Seen from the side, the lower leg of our show figure is a bare post behind its front armour. Design the piece that gives it a calf.

The post is a 76.2 mm square steel tube with 3 mm walls, 621 mm long. Measure from its centreline and its lower end. The rear face is 38.1 mm back and free over its whole length, but keep 50 mm clear at the foot and 25 mm at the knee for other seams. The calf should swell to at least 200 mm behind the tube, fullest near the middle, and look like part of a machine.

It carries none of the figure's load. In handling, someone may push its rear edge sideways with 100 N. Keep it light. Indoors, painted with the leg. Two needed a year.

A single flat fin gives the outline without a shell to form. I laser-cut it from 3.04 mm S235 and weld it upright along the middle of the tube's rear face, from 60 to 590 mm up.

The outline runs out to 290 mm behind the centreline at 230 mm height and back in again, with 30 mm radii on the outer corners. Five round holes of 84 to 100 mm give it the look of a lightened machine part. They take out 0.8 kg of 2.5 and leave at least 21 mm of metal everywhere.

The weak line runs up through the inner holes, 105 mm back, where about 240 mm of plate is left. A 100 N push at the edge bends it with 18.5 N·m over 371 mm³, or 50 MPa. That is well within mild steel.

The part in build123d (millimetres):

```python
"""Calf plate, drawn lying flat: x runs back from the tube's centreline, y up from the tube's lower end."""

from build123d import *

T3 = 3.04
COLUMN = 76.2
CALF = [(38, 60), (190, 70), (290, 230), (280, 410), (190, 520), (38, 590)]  # back and up
CALF_HOLES = [((135, 150), 100), ((215, 260), 90), ((105, 290), 90), ((205, 385), 100), ((105, 480), 84)]


def outline(points, mode=Mode.ADD):
    """Sketches a polygon; a third number rounds that corner."""
    with BuildSketch() as shape:
        turning = sum(a[0] * b[1] - a[1] * b[0] for a, b in zip(points, [*points[1:], points[0]]))
        Polygon(*[p[:2] for p in (points if turning > 0 else points[::-1])], align=None)
        for x, y, *radius in points:
            if radius and radius[0]:
                fillet(shape.vertices().sort_by_distance((x, y, 0))[0], radius[0])
    add(shape.sketch, mode=mode)


def holes(points, diameter):
    """Sketches round holes."""
    with Locations(*points):
        Circle(diameter / 2, mode=Mode.SUBTRACT)


with BuildPart() as part:
    with BuildSketch():
        outline([(COLUMN / 2, z, 0) if y < COLUMN / 2 else (y, z, 30) for y, z in CALF])
        for centre, diameter in CALF_HOLES:
            holes([centre], diameter)
    extrude(amount=T3)

result = part.part
```
